The front half of a robot's forearm needs a cover that lets the elbow fold to 130°, and both arms use the same one, so 80 a year. With the elbow axis as origin, x forward, y left along the axis and z up the arm, the moving elbow housing fills a radius of 37 mm, the upper arm that folds in front is 52 mm wide at 53 mm from the elbow, and a turning wrist cover starts at z = -105. The rear cover ends at x = 5.75 with half widths of 44, 45.5, 42.5 and 36 at z = 2, -58, -86 and -110, and the forearm bracket has two M3 threads at x = 13, z = -59: one facing left at y = 41, one facing right at y = -27.

The folding upper arm decides most of the shape. The front is open over 64 mm down to about z = -62 and narrows to 36 mm at z = -92. What remains is two cheeks, joined by a 12 mm bridge above the wrist. A cut of 39 mm radius round the elbow leaves 2 mm to the housing.

The edge at x = 6.25 gives a 0.5 mm seam to the rear cover, and the foot at z = -104 stays 1 mm off the wrist cover.

Each cheek has its own post and M3 screw, since the bridge alone would let them spread. The right post is deep and hides its screw. On the left only about 4 mm lie between bracket and surface, so with a 3 mm floor the head stands some 1.8 mm proud. I accept that to keep the arm slim.

The shell is printed in resin, 2.4 mm thick.

The part in FreeCAD (millimetres):

```python
"""Forearm front shell."""

import math
import FreeCAD as App
import Part
from FreeCAD import Vector

TWIST_Z = -98
CLEARANCE = {2: 2.4, 2.5: 2.9, 3: 3.4, 4: 4.5, 5: 5.5, 6: 6.6}  # ISO 273 medium
COUNTERBORE = {2: 4.4, 2.5: 5.2, 3: 6.5, 4: 8, 5: 10, 6: 12}
FAR = 400
SMALL_D = 72
SERVO_L = 36
ELBOW_FACE = 32
ELBOW_PLATE = 9
FOREARM_BASE = 6
WALL = 2.4
SEAM = 0.25
POST_D, POST_FLOOR = 10, 3
FOREARM_ROWS = ((-110, -38, 35, 36, 2.6, 2.6, 0), (-86, -42, 41, 42.5, 2.8, 2.8, 0), (-58, -45, 46, 45.5, 3, 3, 0), (-30, -46, 47, 45.5, 3, 3, 0), (2, -44, 44, 44, 3, 3, 0), (36, -38, 36, 38, 3, 3, 0))
FOREARM_EDGE = ((-60, 30), (-30, 30), (0, 0), (60, -4), (60, -104), (-60, -104))
ELBOW_HOLLOW = ((32, 20), (32, -62, 14), (18, -92, 12), (-18, -92, 12), (-32, -62, 14), (-32, 20))  # takes the upper arm
X, Y = Vector(1, 0, 0), Vector(0, 1, 0)


def prism(points, way):
    """Extrudes a closed polygon."""
    return Part.Face(Part.makePolygon([*points, points[0]])).extrude(way)


def spline(points, first, last):
    """A cubic through the points, one unit of parameter apart, with the given end derivatives."""
    spans = len(points) - 1
    poles = [points[0], points[0] + first * (1 / 3), *points[1:-1], points[-1] - last * (1 / 3), points[-1]]
    # The poles settle to where the curve passes through every point
    for _ in range(60):
        for k in range(1, spans):
            before = 1 / 4 if k == 1 else 1 / 6
            after = 1 / 4 if k == spans - 1 else 1 / 6
            poles[k + 1] = (points[k] - poles[k] * before - poles[k + 2] * after) * (1 / (1 - before - after))
    curve = Part.BSplineCurve()
    curve.buildFromPolesMultsKnots(poles, [4] + [1] * (spans - 1) + [4], [float(k) for k in range(spans + 1)], False, 3)
    return curve.toShape()


def section(z, back, front, half, full_front, full_back, mid):
    """The outline across a link: two superellipses that meet on the widest line."""
    edges, fine_steps, spans = [], 200, 10
    for reach, power in ((front - mid, full_front), (back - mid, full_back)):
        turns = [k * math.pi / fine_steps for k in range(fine_steps + 1)]
        fine = [(mid + reach * round(math.sin(t), 12) ** (2 / power), half * math.copysign(abs(math.cos(t)) ** (2 / power), math.cos(t))) for t in turns]
        run = [0]
        for a, b in zip(fine, fine[1:]):
            run.append(run[-1] + math.dist(a, b))
        between = []
        for k in range(1, spans):
            s = run[-1] * k / spans
            i = max(j for j in range(fine_steps) if run[j] <= s)
            between.append([p + (q - p) * (s - run[i]) / (run[i + 1] - run[i]) for p, q in zip(fine[i], fine[i + 1])])
        way = X * math.copysign(run[-1] / spans, reach)
        edges.append(spline([Vector(*p, z) for p in (fine[0], *between, fine[-1])], way, way * -1))
    return Part.Wire(edges)


def even(rows):
    """Rows at even steps, on curves that pass through the given ones and never overshoot them."""
    steps = [math.hypot(b[0] - a[0], max(abs(v - u) for u, v in zip(a[1:4], b[1:4]))) for a, b in zip(rows, rows[1:])]
    rates = [[(v - u) / h for u, v in zip(a, b)] for a, b, h in zip(rows, rows[1:], steps)]
    slopes = [rates[0], *([2 * p * q / (p + q) if p * q > 0 else 0 for p, q in zip(a, b)] for a, b in zip(rates, rates[1:])), rates[-1]]
    out, count = [], round(2.2 * len(rows))
    for i in range(count):
        s, k = i * sum(steps) / (count - 1), 0
        while k < len(steps) - 1 and s > steps[k]:
            s, k = s - steps[k], k + 1
        t, h = s / steps[k], steps[k]
        out.append([(1 + 2 * t) * (1 - t) ** 2 * a + t * (1 - t) ** 2 * h * p + t * t * (3 - 2 * t) * b + t * t * (t - 1) * h * q
                    for a, b, p, q in zip(rows[k], rows[k + 1], slopes[k], slopes[k + 1])])
    return out


def sunk_rows(rows, depth):
    """The rows of the surface that lies depth under the skin (above it, if negative)."""
    rows, out = even(rows), []
    for k, row in enumerate(rows):
        a, b = rows[max(k - 1, 0)], rows[min(k + 1, len(rows) - 1)]
        flares = [way * (b[i] - a[i]) / (b[0] - a[0]) for i, way in ((1, -1), (2, 1), (3, 1))]
        least = min(flares, key=abs) if min(flares) * max(flares) > 0 else 0
        rise = depth * ({0: 1, len(rows) - 1: -1}.get(k) or least / math.hypot(1, least))
        back, front, side = (depth * math.hypot(1, flare) - flare * rise for flare in flares)
        out.append((row[0] + rise, row[1] + back, row[2] - front, row[3] - side, *row[4:]))
    return [out[0], *(row for row in out[1:-1] if out[0][0] + 0.3 < row[0] < out[-1][0] - 0.3), out[-1]]


def body(rows, depth=0.0):
    """A smooth solid through the rows."""
    return Part.makeLoft([section(*row) for row in sunk_rows(rows, depth)], True, False, False, 8)


def skin(rows):
    """The wall of a cover."""
    return body(rows).cut(body(rows, WALL))


def posts(shape, rows, seats, screw=3, d=POST_D):
    """Hollow pillars: the screw goes in from outside and bears on their floor."""
    core = body(rows, WALL / 2)
    pillars = [core.common(Part.makeCylinder(d / 2, FAR, at, way)) for at, way in seats]
    shape = shape.fuse(pillars).removeSplitter()
    holes = []
    for at, way in seats:
        holes.append(Part.makeCylinder(CLEARANCE[screw] / 2, POST_FLOOR, at, way))
        holes.append(Part.makeCylinder(COUNTERBORE[screw] / 2, FAR, at + way * POST_FLOOR, way))
    return shape.cut(holes)


FOREARM_Y = (-27, ELBOW_FACE + ELBOW_PLATE)
FOREARM_SEATS = [(Vector(13, y, TWIST_Z + SERVO_L + FOREARM_BASE / 2), Y * math.copysign(1, y)) for y in FOREARM_Y]
FOREARM_SEAM_X = 6


def forearm_blank():
    blank = skin(FOREARM_ROWS)
    blank = blank.common(prism([Vector(x, -FAR, z) for x, z in FOREARM_EDGE], Y * (2 * FAR)))
    return blank.cut(Part.makeCylinder((SMALL_D + 6) / 2, 2 * FAR, Vector(0, -FAR, 0), Y))


def elbow_hollow():
    hollow = prism([Vector(-FAR, corner[0], corner[1]) for corner in ELBOW_HOLLOW], X * (2 * FAR))
    for z, radius in ((-62, 14), (-92, 12)):
        edges = [e for e in hollow.Edges if abs(e.CenterOfMass.x) < 0.01 and abs(e.CenterOfMass.z - z) < 0.01]
        hollow = hollow.makeFillet(radius, edges)
    return hollow


shell = forearm_blank()
shell = shell.common(Part.makeBox(FAR, 2 * FAR, 2 * FAR, Vector(FOREARM_SEAM_X + SEAM, -FAR, -FAR)))
shell = shell.cut(elbow_hollow())
shell = posts(shell, FOREARM_ROWS, FOREARM_SEATS)

result = shell.removeSplitter()
Part.show(result)
```
